The wheel gearbox of a small home robot is closed by this part, which also holds the outer ends of its shafts. Seen from the wheel axle, with zero at the case's rim, it carries a 684 ball bearing (9 mm outside, 4 wide) that starts at the rim, and two 2.5 mm steel pins at (14.7, 10.3) and (32.5, 13.5) that stand 1.7 mm past the rim. The gears on those pins end 0.3 and 4.8 mm inside the rim. The case is about 79 x 51 mm, with a 2 mm wall and screw bosses for 2.2 mm screws at (-10, 25), (26, -5.8) and (56, 27.5). The bearing takes up to 65 N from wheel and gear together, and a pin under 50 N. Dust and hair must stay out and grease in; 6,000 a year.

Bearing and pins must stay in line with the case, so I want a stiff part that finds its own place. Glass-filled nylon, injection moulded, gives seats and lid in one shot.

The plate is 2.2 mm thick. A 1 mm spigot fits inside the case wall with 0.15 mm of play. The bearing sits in an 8.96 mm seat with a lead-in, and a 1.2 mm lip outside keeps it from walking out. At 65 N the seat sees 65 / (9 x 4) = 1.8 MPa.

The pin holes are blind, closed by 1.7 mm of plastic, so pins can't escape and grease can't leak. Even if one end took all 50 N, the pressure would be about 11 MPa. Bosses reach inward round the pins and stop 0.15 mm short of the gears, which limits their end play.

The model, in build123d:

```python
"""Gear lid."""

import math
from build123d import *

DRAFT = 0.75
SMALL_BOSS = 5
SMALL_CLEAR = 2.5
PRESS = 0.04
PLAY = 0.2
DRIVE_MODULE = 0.6
PINION_TEETH = 12
WHEEL_TEETH = 48
STAGE = DRIVE_MODULE * (PINION_TEETH + WHEEL_TEETH) / 2
STAGE_ANGLES = (35, 10, 0)  # the train climbs from the axle to the motor
CASE_H = 18.3
LID_T = 2.2
CASE_WALL = 2
CASE = [(-18, -18, 16), (4, -18, 18), (58, 1, 7), (61, 33, 6), (-18, 33, 6)]  # corners and their radii
LID_SCREWS = [(-10, 25), (26, -5.8), (56, 27.5)]
GEAR_LEVELS = (12.5, 8, 3.5, 3)
CLUSTER_H = 10
PIN_D, PIN_L, PIN_BOSS, PIN_CAP = 2.5, 20, 5.4, 1.4  # ISO 2338, caught in blind holes at both ends
AXLE_BEARING = (4, 9, 4)  # 684
DOWN = (Align.CENTER, Align.CENTER, Align.MAX)
UP = (Align.CENTER, Align.CENTER, Align.MIN)


def sin(degrees):
    return math.sin(math.radians(degrees))


def cos(degrees):
    return math.cos(math.radians(degrees))


def tan(degrees):
    return math.tan(math.radians(degrees))


def level(z):
    return Plane.XY.offset(z)


def across(y):
    """The upright plane at y, seen from the front: its coordinates are x and z."""
    return Plane.XZ.offset(-y)


def bosses(spots, start, end, d, draft=DRAFT, plane=across):
    """Drafted round bosses, d across at the level start and wider at the level end."""
    length = abs(end - start)
    way = (plane(end).origin - plane(start).origin).normalized()
    return [Solid.make_cone(d / 2, d / 2 + length * tan(draft), length, Plane(plane(start).from_local_coords(spot), z_dir=way)) for spot in spots]


def cornered(corners):
    """A polygon from (x, y, radius) corners."""
    with BuildSketch() as outline:
        Polygon(*(corner[:2] for corner in corners), align=None)
        for x, y, radius in corners:
            if radius:
                fillet(outline.vertices().sort_by_distance((x, y, 0))[0], radius)
    return outline.sketch


TRAIN = [(0, 0)]  # axle, the two gear pins, motor
for stage_angle in STAGE_ANGLES:
    TRAIN.append((TRAIN[-1][0] + STAGE * cos(stage_angle), TRAIN[-1][1] + STAGE * sin(stage_angle)))


def case_outline(inset):
    return offset(cornered(CASE), -inset, mode=Mode.PRIVATE).face()


bore, seat, width = AXLE_BEARING
with BuildPart() as lid:
    with BuildSketch():
        add(cornered(CASE))
        offset(amount=-0.25)
    extrude(amount=LID_T)
    with BuildSketch():  # spigot that finds the case's wall
        add(cornered(CASE))
        offset(amount=-CASE_WALL - 0.35)
        add(case_outline(CASE_WALL + 1.55), mode=Mode.SUBTRACT)
        with Locations(*LID_SCREWS):
            Circle(2 * SMALL_BOSS, mode=Mode.SUBTRACT)
        Circle(17.5, mode=Mode.SUBTRACT)
    extrude(amount=-1)
    for spot, gear in zip(TRAIN[1:3], GEAR_LEVELS[1:3]):
        add(bosses([spot], gear + CLUSTER_H + 0.15 - CASE_H, 0, PIN_BOSS, plane=level))
    add(bosses([(0, 0)], width + 1.2, LID_T, seat + 4, plane=level) + bosses(TRAIN[1:3], LID_T + PIN_CAP, LID_T, PIN_BOSS, plane=level))
    Cylinder((seat - PRESS) / 2, width, align=UP, mode=Mode.SUBTRACT)
    Cone((seat + 0.8) / 2, (seat - 0.8) / 2, 0.8, align=UP, mode=Mode.SUBTRACT)
    for spots, d in (([(0, 0)], seat - 2), (LID_SCREWS, SMALL_CLEAR)):
        with Locations(*spots):
            Hole(d / 2)
    with Locations(*[(*spot, PIN_L + PLAY - CASE_H) for spot in TRAIN[1:3]]):
        Cylinder((PIN_D + 0.1) / 2, PIN_L, align=DOWN, mode=Mode.SUBTRACT)

result = lid.part
```
